This web carries the inner end of a lifting pivot in the carrier's crosshead. Two per vehicle, 24 a year.

From the pivot axis, y to the rear and z up:
- pivot pin of 60 at (0, 0), loaded with up to 140 kN, mainly forward, toward -y;
- link pin of 50 at (0, -197.5), with up to 40 kN;
- a 10 mm shell to weld to, with inner faces at y = -190 and z = 132 and an inside bend of 15. Its top ends at y = 85;
- the deck's spine, a bar 60 thick, to weld to as well. It lies against the web's inboard face from z = -219.5 to -59.5, and ends at y = 70;
- a scanner behind the front face, from z = -40 to 61 and back to y = -100. It overlaps the web's plane and needs about 10 mm of air;
- under the scanner, a 12 mm deck plate with its underside at z = -59.5, ending at y = -90.

An outer web holds the pin's other end. The finished weldment is too large for our boring mill, yet both webs must line up. Stay above z = -265.

Since the weldment cannot be bored, the web is bored first and welded in on a mandrel with its mate. Four holes of 13.5 take the jig that holds it in line. Both pin bores have 1 mm lead-ins on each face.

The plate is 40 mm S355, flame-cut. The pivot presses 140 kN / (60 x 40) = 58 MPa on its bore.

The front edge has a recess 110 deep, from z = -59.5 to 72.5. It clears the scanner by 20 behind and 12 above, and its lower edge carries the deck plate. It leaves 50 of metal between recess and bore, just where the load pushes. In shear on two planes that gives 140 kN / (2 x 50 x 40) = 35 MPa.

The link bore sees 20 MPa. The web ends 55 below that pin's axis, which leaves 30 under the bore. The upper front corner is cut off by 15 to clear the shell's bend.

The model, in FreeCAD:

```python
"""Inner web, drawn flat about the pivot axis: x is the brief's y, y is its z, and the thickness lies half to each side of z = 0."""

import FreeCAD as App
import Part
from FreeCAD import Vector
from math import cos, radians


def grid(xs, ys):
    return [(x, y) for x in xs for y in ys]


CLEAR = {3: 3.4, 4: 4.5, 6: 6.6, 8: 9, 10: 11, 12: 13.5, 16: 17.5}  # ISO 273 medium
LEAD = 1
DECK_L = 6250
DECK_TOP = 260
SKIN = 12
UNDER = DECK_TOP - SKIN
BOGIE_Y = 1770
ARM, ARM_ANGLE, LEVER, LIFT_ANGLE = 360, 18, 110, 30
PLATE = 40
PIVOT_D, LINK_PIN_D = 60, 50
ROCKER = (BOGIE_Y + ARM * cos(radians(ARM_ANGLE)), 95)
LEAN = LIFT_ANGLE / 2
SWING = (6450, ROCKER[1] + 2 * LEVER * cos(radians(LEAN)))
LINK_FOOT = (SWING[0], 110)
HEAD_TOP = 450
HEAD_T = 10
HEAD_BEND = 15
HEAD_L = 285
JIG_HOLES = grid((-60, 60), (-120, 100))  # the welding jig holds the webs in line by these
HEAD_IN = DECK_L + HEAD_T
VISOR_Z = 344
RECESS_DEPTH = 110


def outline(*points):
    """A plate with a closed outline through (x, y), or (x, y, radius) for a rounded corner."""
    corners = [Vector(p[0], p[1], -PLATE / 2) for p in points]
    shape = Part.Face(Part.makePolygon(corners + corners[:1])).extrude(Vector(0, 0, PLATE))
    for x, y, radius in (p for p in points if len(p) == 3):
        corner = [e for e in shape.Edges if e.CenterOfMass.distanceToPoint(Vector(x, y, 0)) < 0.001]
        shape = shape.makeFillet(radius, corner)
    return shape


def holes(plate, diameter, points):
    """Round holes through the plate."""
    return plate.cut([Part.makeCylinder(diameter / 2, PLATE + 2, Vector(x, y, -PLATE / 2 - 1)) for x, y in points])


def lead_in(part, diameter):
    """Chamfers both mouths of the bores of that size."""
    mouths = [e for e in part.Edges if isinstance(e.Curve, Part.Circle) and abs(e.Curve.Radius - diameter / 2) < 0.001]
    return part.makeChamfer(LEAD, mouths)


def bored_plate(plate, bores):
    """A link plate: bores (diameter, centre) for pins, bushes and tubes."""
    for diameter, centre in bores:
        plate = holes(plate, diameter, [centre])
    for diameter in {d for d, _ in bores}:
        plate = lead_in(plate, diameter)
    return plate


def head_outline(bottom, notch=()):
    """A plate that stands under the shell, about the swing arms' pivot."""
    front, top, rear = HEAD_IN - SWING[0], HEAD_TOP - HEAD_T - SWING[1], DECK_L + HEAD_L - SWING[0]
    return outline((front, bottom - SWING[1]), (rear, bottom - SWING[1], 50), (rear, top), (front + HEAD_BEND, top), (front, top - HEAD_BEND), *notch)


def head_web(bottom, notch=()):
    return holes(head_outline(bottom, notch), CLEAR[12], JIG_HOLES)


front, top, low = HEAD_IN - SWING[0], VISOR_Z + 36 - SWING[1], UNDER - SWING[1]
recess = [(front, top), (front + RECESS_DEPTH, top, 8), (front + RECESS_DEPTH, low, 8), (front, low)]

result = bored_plate(head_web(LINK_FOOT[1] - 55, recess), [(PIVOT_D, (0, 0)), (LINK_PIN_D, (0, LINK_FOOT[1] - SWING[1]))])
Part.show(result)
```
